Each of the robot's two hose inlets has a check valve, and this is its body: 120 a year. Distances run from the joint with the robot's pipe toward the hose.

- At 0: stainless pipe, 88.9 × 3.
- At 30: a guide plate, 105.4 mm across and 8 thick, rests here on three M5 × 16 screws on a 95 mm circle.
- From 38 to 94: a 78 mm poppet moves here and must let 40 L/s pass.
- From 97 to 125: the screwed-in seat has a 105.9 mm nose, an O-ring at 100 to 104, then an M110 × 2 thread. Its 122 mm flange stops at 125. Its own bore is 70 mm.

A G1/4 drain cock must empty the space between guide and seat. The body lies level, 10 mm above the robot's deck, so the drain side is turned 45° outward from straight down. Working pressure is 1.2 MPa, proof 1.8. The water may be dirty, and the seat comes out for cleaning.

The body joins a stainless pipe and stays wet, so it is 304, turned from hollow bar and welded on by a neck that matches the pipe.

The bore is 106 mm. Around the 78 mm poppet that leaves 4,050 mm², a little more than the seat's 3,850, so the poppet's rim is not the bottleneck. At 30 mm the bore steps down to 82.9. The ledge takes the guide and its three blind M5 threads, and a cone outside leaves metal around them.

The outside is 122 mm, level with the seat's flange. The 8 mm wall that this leaves is far more than pressure asks: 1.8 × 106 / 16 = 12 MPa.

The drain has a welded G1/4 boss that points level to the robot's outside. Tapped straight into the wall at 45°, its hole would reach down to 41.8 mm below the axis, the bore to 53, and a pool at least 11 mm deep would stay. The boss lies 50 mm below the axis. Its 8 mm hole cuts 1 mm into the bore's floor, and the cock's own 6 mm way reaches down to 53 mm, level with that floor, so the space empties. The boss is 20 mm across, so it ends 1 mm above the body's underside, and it holds nine turns of thread. Its face stands 56 mm out from the axis, where a spanner on the cock clears the body. It is welded on before the bore is finish-turned, as the heat can pull the bore out of round. The left and right bodies are mirror images, 60 a year of each; the program builds the right one.

The M110 thread is 14 mm long and ends in a relief. Its crests stand at 107.8 mm, so the O-ring passes them unhurt, and a short cone then leads it into the bore. The cone closes from 107.8 to 106 mm in 2.5 mm, 20° a side, where 15 to 20° is right. If it started at the relief's 111 mm it would stand at 45°, and could cut the ring. On its seat the ring is 107.2 mm across, so it enters the cone freely. The cone's edges are rounded in turning.

The part in build123d (millimetres):

```python
"""Right check housing; the left one is its mirror image across y = 0. From the weld at z = 0 back toward the hose.
+X lies 45 degrees outward from straight down; the drain's boss on that side points level to the robot's outside."""

import math
from build123d import *

PITCH = {3: 0.5, 4: 0.7, 5: 0.8, 6: 1, 8: 1.25, 10: 1.5, 12: 1.75, 16: 2, 20: 2.5, 24: 3}
G_QUARTER = (13.157, 1.337)
PIPE_D = 88.9
PIPE_WALL = 3
PIPE_BORE = PIPE_D - 2 * PIPE_WALL
CHECK_L = 125
CHECK_D = 122
CHECK_BORE = 106
CHECK_STEP = 30
CHECK_THREAD = (110, 2)
CHECK_PCD = 95
DRAIN_Z = 60
DRAIN_LOW, DRAIN_OUT = 50, 56  # the middle of the boss's face: below the bore's axis, and out from it
DRAIN_BOSS, DRAIN_TAP, DRAIN_BORE = 20, 12, 8
LEAD_IN_W = 0.9  # over a length of 2.5: 20 degrees a side for the O-ring; its edges are rounded in turning


def cos(degrees):
    return math.cos(math.radians(degrees))


def sin(degrees):
    return math.sin(math.radians(degrees))


def tan(degrees):
    return math.tan(math.radians(degrees))


def circle_of(pcd, count, start=0):
    return [(pcd / 2 * cos(start + 360 * k / count), pcd / 2 * sin(start + 360 * k / count)) for k in range(count)]


def outline(points, plane=Plane.XY):
    """A sketch through the corners (x, y), or (x, y, radius) where one is rounded."""
    if sum(a[0] * b[1] - b[0] * a[1] for a, b in zip(points, [*points[1:], points[0]])) < 0:
        points = points[::-1]
    face = Face(Wire.make_polygon([p[:2] for p in points]))
    for x, y, radius in (p for p in points if len(p) > 2):
        face = face.fillet_2d(radius, [face.vertices().sort_by_distance((x, y, 0))[0]])
    return plane * face


def disc(d, at=(0, 0), plane=Plane.XY):
    return plane * Pos(*at) * Face(Wire.make_circle(d / 2))


def profile(points):
    """The half section of a turned piece through (diameter, z), or (diameter, z, chamfer)."""
    corners = []
    for before, here, after in zip([points[-1], *points], points, [*points[1:], points[0]]):
        at = Vector(here[0] / 2, here[1])
        ways = [(Vector(p[0] / 2, p[1]) - at).normalized() * here[2] for p in (before, after)] if len(here) > 2 else [Vector()]
        corners += [((at + way).X, (at + way).Y) for way in ways]
    return outline(corners, Plane.XZ)


def cut(faces, depth):
    """Takes sketches out of the piece, from their plane along its normal."""
    add([Solid.extrude(f, f.normal_at() * depth) for f in faces], mode=Mode.SUBTRACT)


def drill(plane, points, d, depth):
    """Holes that go down from the plane."""
    cut([disc(d, p, plane) for p in points], -depth)


def tap(plane, points, d, depth):
    """Blind tapped holes that go down from the plane, with the deeper core hole and the drill's point."""
    core, deep = d - PITCH[d], depth + 2 * PITCH[d]
    hole = Solid.revolve(profile([(0, 0), (d, 0), (d, -depth), (core, -depth), (core, -deep), (0, -deep - core / 2 * tan(20))]), 360, Axis.Z)
    add([plane * Pos(*p) * hole for p in points], mode=Mode.SUBTRACT)


DRAIN = Plane(Rot(0, 0, 45) * Pos(DRAIN_OUT, -DRAIN_LOW, DRAIN_Z) * Plane.YZ.location)
CHECK_WALL = (CHECK_D - CHECK_BORE) / 2

d, _ = CHECK_THREAD
with BuildPart() as housing:
    extrude(disc(DRAIN_BOSS, plane=DRAIN), -DRAIN_OUT)
    drill(Plane.XY.offset(CHECK_L), [(0, 0)], CHECK_BORE + CHECK_WALL, CHECK_L)  # the boss ends within the wall
    revolve(profile([(PIPE_BORE, 0), (PIPE_D, 0), (PIPE_D, 12), (CHECK_D, 22), (CHECK_D, CHECK_L, 1), (d, CHECK_L), (d, CHECK_L - 14),
                     (d + 1, CHECK_L - 14), (d + 1, CHECK_L - 17.5), (CHECK_BORE + 2 * LEAD_IN_W, CHECK_L - 17.5), (CHECK_BORE, CHECK_L - 20),
                     (CHECK_BORE, CHECK_STEP), (PIPE_BORE, CHECK_STEP)]), Axis.Z)
    tap(Plane.XY.offset(CHECK_STEP), circle_of(CHECK_PCD, 3), 5, 10)
    drill(DRAIN, [(0, 0)], G_QUARTER[0], DRAIN_TAP)
    drill(DRAIN, [(0, 0)], DRAIN_BORE, DRAIN_OUT)  # to the lowest line of the bore, and 1 mm into its floor

result = housing.part
```
